Design the door of a low-voltage capacitor cubicle, 200 a year. It stands in a locked room, so rain is no concern, but fingers are: no opening may pass 12 mm.

Measure sideways from the cubicle's centre line and upward from its base. The opening in the front sheet is 700 mm wide, from 120 to 1,780 high. Two weld-on hinges have their pins 378 mm to the left, at heights 300 and 1,600, and 14 mm in front of the sheet. The next door's hinge begins 415 mm to the right.

The door carries a power factor controller at height 1,660 on the centre line, with the IEC 61554 cut-out of 138 mm square. It closes with a quarter-turn latch in a 22 mm hole, whose tongue reaches 40 mm sideways from its axis, behind the front sheet. The capacitors need at least 250 cm² of air openings low down. It is opened by hand, with about 20 N. The controller works at 230 V, so an earth strap runs from the cubicle's wall to an M6 stud on a 30 mm base, welded inside the door 300 mm to the left at height 340. A strip that holds the controller's wires is welded across the inside at height 1,500.

A flat sheet of this height would twist, so I fold a pan from 2 mm DC01: 740 x 1,700 mm, with a 21 mm rim on all four sides. It laps the opening by 20 mm all round and stays 45 mm clear of the next hinge. The rim also gives the hinges an upright flange to be welded to.

The latch hole is 325 mm to the right at height 950, halfway up. The tongue then reaches to 365, 15 mm behind the edge of the opening.

For air there are 32 slots of 110 x 8 mm, in eight rows between heights 226 and 374. That makes 282 cm², and 8 mm keeps fingers out.

The cut-outs come off the laser with the blank, so they need no punch tools. The door is powder-coated once the hinges, the earth stud and the wiring strip are on, because welding would burn the coat. The stud is masked, as powder on it would insulate the earth strap.

The model, in CadQuery:

```python
"""Capacitor bay door."""

import cadquery as cq


def span(size, middle=0):
    return middle - size / 2, middle + size / 2


DOOR_YS = (-370, 370)
DOOR_ZS = (100, 1800)
SHEET_T = 2
DOOR_DEEP = 21
LATCH_IN = 45
LATCH_D = 22
METER_Z = 1660


def channel(plane, across, along, height, t):
    """A floor with two flanges bent up from it, with an inner radius of t."""
    a, b = span(across)
    return (
        cq.Workplane(plane)
        .moveTo(a, height)
        .lineTo(a, 2 * t)
        .tangentArcPoint((2 * t, -2 * t))
        .lineTo(b - 2 * t, 0)
        .tangentArcPoint((2 * t, 2 * t))
        .lineTo(b, height)
        .lineTo(b - t, height)
        .lineTo(b - t, 2 * t)
        .tangentArcPoint((-t, -t))
        .lineTo(a + 2 * t, t)
        .tangentArcPoint((-t, t))
        .lineTo(a + t, height)
        .close()
        .extrude(along / 2, both=True)
    )


def tray(length, width, height, t):
    """Four flanges folded up from a floor on z = 0. They meet edge to edge above a relief at each corner."""
    upper = cq.Workplane("XY", origin=(0, 0, 2.5 * t))
    ends = upper.pushPoints([(x, 0) for x in span(length - t)]).box(
        t, width - 2 * t - 0.6, height - 2.5 * t, centered=(True, True, False)
    )
    sides = upper.pushPoints([(0, y) for y in span(width - t)]).box(
        length - 2 * t - 0.6, t, height - 2.5 * t, centered=(True, True, False)
    )
    return (
        channel("XZ", length, width - 4 * t - 1, height, t)
        .union(channel("YZ", width, length - 4 * t - 1, height, t))
        .union(ends)
        .union(sides)
    )


# It lies on its face, with its middle (height 950) on the origin: up is +x, and right is +y.
(y0, y1), (z0, z1) = DOOR_YS, DOOR_ZS
middle = (z0 + z1) / 2

cutouts = (
    cq.Workplane("XY")
    .pushPoints([(0, y1 - LATCH_IN)])
    .circle(LATCH_D / 2)
    .pushPoints([(METER_Z - middle, 0)])
    .rect(138, 138)
    .center(300 - middle, 0)
    .rarray(20, 130, 8, 4)
    .rect(8, 110)
    .extrude(DOOR_DEEP)
)

result = tray(z1 - z0, y1 - y0, DOOR_DEEP, SHEET_T).cut(cutouts)
```
